Two of these plates stand upright on the turret of a demolition robot, 96 mm apart, and carry the foot of the arm and of two cylinders. Sizes in mm, x forward of the slew axis, heights over the turret plate's top.

Three 35 mm pins pass through both plates, locked in them by expanding sleeves:
- arm: x 155, height 45; up to 125 kN, up or down
- reach cylinder: x 268, height 41; up to 81 kN of thrust
- lift cylinder: x -50, height 45; 93 kN of thrust or 66 kN of pull

Each plate takes half. The turret plate is 15 mm thick and welded to a seat ring, 356 mm inside and 476 outside, centred on the axis; elsewhere nothing supports it. The arm also passes on 2 kN m of slewing torque. Breaker blows shake it all day. 300 a year.

The arm's pin rules the thickness: 62.5 kN on a 35 mm bore in 15 mm plate is 119 MPa, which S355 bears with room for shocks. The plate is flat and laser-cut.

Its foot is 518 mm long, from x -210 to 308. It so stands on the seat ring both behind and in front, and the loads go into the ring and do not bend the free turret plate between. The tail only has to reach the ring, so its end is 15 mm high.

The top edge is rounded at 36 mm radius round the reach pin and 40 round the lift pin. Between them it runs almost straight, about 80 mm over the turret plate. Over the arm's pin only about 16 mm of steel are left above the bore, so an upward pull shears 2 × 16 × 15 = 480 mm² by 130 MPa. S355 yields in shear at about 205, so this is the plate's tightest spot.

The pin bores are opened and reamed through both plates after welding, so that the pins line up. The model shows them finished at 35 mm; the laser cuts them at 32, to leave stock for this.

The model, in CadQuery:

```python
"""Turret cheek. X runs forward from the slew axis and Y up from the ground; the turret plate's top lies at Y 675."""

import math
import cadquery as cq

PIN_D = 35
ARM_FOOT, REACH_FOOT, LIFT_FOOT = (155, 720), (268, 716), (-50, 720)
CHEEK_TAIL, CHEEK_TOE = -210, 15  # where the tail ends, over the seat ring, and its height there
RING_Z = 602
RING_H = 48
TURRET_T = 15
CHEEK_T = 15
PILOT = 2
SEAT_RING = (476, 356, 12)
TURRET_Z = RING_Z + RING_H - PILOT + SEAT_RING[2] + TURRET_T


def taut_band(*lobes):
    """The outline that a taut band takes round lobes (x, y, r), anticlockwise; r < 0 is a hollow, no r a corner."""
    lobes = [(*p[:2], p[2] if len(p) > 2 else 0) for p in lobes]
    runs = []
    for (ax, ay, ra), (bx, by, rb) in zip(lobes, lobes[1:] + lobes[:1]):
        lean = math.asin(max(-1, min(1, (ra - rb) / math.hypot(bx - ax, by - ay))))
        way = math.atan2(by - ay, bx - ax) + lean
        x, y = math.sin(way), -math.cos(way)
        runs.append(((ax + ra * x, ay + ra * y), (bx + rb * x, by + rb * y)))
    band = cq.Workplane("XY").moveTo(*runs[0][0])
    for (_, end), (following, _) in zip(runs, runs[1:] + runs[:1]):
        band = band.lineTo(*end)
        if math.dist(end, following) > 1e-6:
            band = band.tangentArcPoint(following, relative=False)
    return band.close()


outline = taut_band((CHEEK_TAIL, TURRET_Z), (308, TURRET_Z), (*REACH_FOOT, 36), (70, 1055, -300), (*LIFT_FOOT, 40), (CHEEK_TAIL, TURRET_Z + CHEEK_TOE))

result = outline.pushPoints([ARM_FOOT, REACH_FOOT, LIFT_FOOT]).circle(PIN_D / 2).extrude(CHEEK_T)
```
